Two leads leave a robot's cast turret through an oval opening in its side wall, on their way to a motor. The opening is 90 x 50 mm with round ends, left as cast, in a wall about 40 mm thick. The leads are 14 and 7 mm thick and carry their plugs already, the larger 46 mm across. The part has to close the opening against cement dust, hold both leads off the rough iron and grip them so that they don't chafe. Grease may reach it. The leads don't move here once they are fitted, and a fitter must be able to put the part on or take it off without removing a plug. Two go on each robot, so 240 a year.

Plugs that stay on rule out a closed ring. I cut one 0.5 mm slit from the edge through both holes, so that the part opens and slips over the leads.

It is an oval of 92 x 52 mm, 1 mm larger all round than the opening. Squeezed in, it takes up the roughness of the casting and presses the slit shut. The holes are 14 and 7 mm, the same as the leads, which grips them, and their centres lie 28 mm apart on the long axis, so 17.5 mm of rubber stays between them. At 12 mm thick it has enough edge to seat in the wall and be glued.

NBR stands the grease. A flat shape like this is cut from sheet by water jet, slit included, and 240 a year need no mould. A laser would char rubber this thick, and burning NBR gives off hydrogen cyanide.

The model, in CadQuery:

```python
"""Cheek grommet."""

from math import atan2, degrees
import cadquery as cq

CHEEK_SLOT = (320, 455, 90, 50)  # like every opening that a motor lead passes, wider than the 46 of its plug
MOTOR_LEADS = (14, 7)
GROMMET_T, SLIT = 12, 0.5
CHEEK_GROMMET = (CHEEK_SLOT[2] + 2, CHEEK_SLOT[3] + 2, [(14 - 28 * k, 0, d) for k, d in enumerate(MOTOR_LEADS)])


def grommet_outline(length, width, holes):
    """One slit runs from the edge through all the holes, so that leads go in with their plugs on."""
    sketch = cq.Sketch().slot(length - width, width)
    for x, y, d in holes:
        sketch.push([(x, y)]).circle(d / 2, mode="s").reset()
    (x0, y0, _), (x1, y1, _) = holes[:2]
    along = cq.Location((x0, y0, 0), (0, 0, 1), degrees(atan2(y1 - y0, x1 - x0)))
    sketch.push([along * cq.Location((length / 2, 0, 0))]).rect(length, SLIT, mode="s").reset()
    return sketch.clean()


size = CHEEK_GROMMET

result = cq.Workplane("XY").placeSketch(grommet_outline(*size)).extrude(GROMMET_T)
```
